Two elastic links meet on the back of a child's digit, and this part joins them to a soft ring round it. Measured from the digit's axis, the skin is at 9 mm and the ring's outside at 10.5 mm; the ring is 3 mm wide and has a key on its back with a neck of 6.8 mm and a head of 7.8 mm, between 10.7 and 11.6 mm. Each link ends in a closed eye 6.8 mm wide and 1.6 mm thick, with a hole of 3.8 x 1.6 mm and a 1.6 mm bar behind it. The links pull apart along the digit with up to 28 N each, must not come off in use, and are changed by hand. The back of the digit should feel only the soft ring. Yearly need: 120.

The links want to be hooked on easily and then locked. I hang two posts from a roof and leave the underside open: each eye goes over a post, and the ring's key then snaps in between the posts and closes the way out.

The posts are 3.6 x 1.4 mm and stand 3.4 mm apart, room for both links' 1.6 mm bars. They reach 1 mm past the top of the key, so an eye cannot slip under. A link pulls 0.9 mm below the roof: 28 x 0.9 / 1.07 mm³ = 24 MPa, which PA12 bears.

The block is 10.4 mm wide and 6.2 mm long, with a 1.4 mm roof. Catches in its side walls hold the key's head. It stays 0.6 mm off the skin, so only the ring touches the digit. Sintering forms posts and undercuts without a tool.

The part in build123d (millimetres):

```python
"""Large housing. The rigid back of a ring, open toward the digit. Each link's eye is hooked over a post, and the hoop's key snaps in between the posts and shuts both in."""

import math
from build123d import *

PLAY = 0.2
LINK = 1.6
TONGUE_BAR = 1.6
RING_WALL = 1.5
LARGE_BORE = 18
BARB = 0.4  # depth of the catches that keep the housing on the hoop, which is the soft ring
KEY_NECK, KEY_RISE, KEY_TOP = 6.8, 1.7, 2.6  # the hoop's key, which snaps into the housing and shuts the links' pocket; heights from the bore
HOUSING_WIDTH, HOUSING_ROOF, HOUSING_CORNER, HOUSING_EDGE = 10.4, 1.4, 1.6, 0.3
HOUSING_LIFT = 0.6  # the housing stays this far off the skin: on the back only the soft hoop bears on the digit
POST_WIDTH, POST_THICKNESS, POST_ROUND, POST_LAP = 3.6, 1.4, 0.5, 1  # two posts hang from the roof, and reach this far past the top of the key
POCKET = 2 * TONGUE_BAR + PLAY  # between the posts, for the bars of two links
HOUSING_LENGTH = POCKET + 2 * POST_THICKNESS
TIER = KEY_TOP + PLAY / 2 + LINK / 2
SADDLE, SADDLE_HEIGHT, SADDLE_BAND = 5.5, 2.9, 1.3  # a round bulge on the hoop's palm side: inner radius, height from the bore, the hoop's thickness over it


def saddle_centre(bore):
    return SADDLE - SADDLE_HEIGHT - bore / 2


def hoop_outline(bore, grown=0.0):
    """The outside of a hoop: round the digit, drawn out in a bulge on the palm side, and with the key for the housing on its back."""
    radius, nose, centre = bore / 2 + RING_WALL + grown, SADDLE + SADDLE_BAND + grown, saddle_centre(bore)
    flank = Vector(0, -1).rotate(Axis.Z, math.degrees(math.acos((nose - radius) / centre)))
    a, b = flank * radius, flank * nose + Vector(0, centre)
    neck, head, rise, top = KEY_NECK / 2 + grown, KEY_NECK / 2 + BARB + PLAY / 2 + grown, bore / 2 + KEY_RISE - grown, bore / 2 + KEY_TOP + grown
    key = [(neck, 0), (neck, rise), (head, rise), (head, top - BARB), (head - BARB, top)]
    with BuildSketch() as outline:
        Circle(radius)
        with Locations((0, centre)):
            Circle(nose)
        for side in ([(b.X, b.Y), (a.X, a.Y)], key):
            Polygon(*side, *[(-x, y) for x, y in reversed(side)], align=None)
    return outline.sketch


bore = LARGE_BORE

roof = bore / 2 + TIER + LINK / 2 + PLAY / 2
room = hoop_outline(bore, PLAY / 2)
with BuildPart() as housing:
    with BuildSketch() as block:
        Rectangle(HOUSING_WIDTH, roof + HOUSING_ROOF, align=(Align.CENTER, Align.MIN))
        fillet(block.vertices().group_by(Axis.Y)[-1], HOUSING_CORNER)
        Circle(bore / 2 + HOUSING_LIFT, mode=Mode.SUBTRACT)
    extrude(amount=HOUSING_LENGTH / 2, both=True)
    fillet([e for e in housing.edges() if abs(e.center().Z) > HOUSING_LENGTH / 2 - 0.01 and (e.center().Y > bore / 2 + TIER or abs(e.center().X) > HOUSING_WIDTH / 2 - 0.01)], HOUSING_EDGE)
    with BuildSketch():
        add(room)
    extrude(amount=POCKET / 2, both=True, mode=Mode.SUBTRACT)
    with BuildSketch():
        Rectangle(KEY_NECK + PLAY, roof, align=(Align.CENTER, Align.MIN))
    extrude(amount=HOUSING_LENGTH, both=True, mode=Mode.SUBTRACT)
    with BuildSketch(Plane.XZ.offset(-roof - HOUSING_ROOF / 2)):
        with GridLocations(0, POCKET + POST_THICKNESS, 1, 2):
            RectangleRounded(POST_WIDTH, POST_THICKNESS, POST_ROUND)
    extrude(amount=HOUSING_ROOF / 2 + LINK + PLAY + POST_LAP)
    chamfer([e for e in housing.edges() if abs(e.center().Y - (roof - LINK - PLAY - POST_LAP)) < 0.01 and abs(e.center().X) < POST_WIDTH / 2 + 0.01], HOUSING_EDGE)

result = housing.part
```
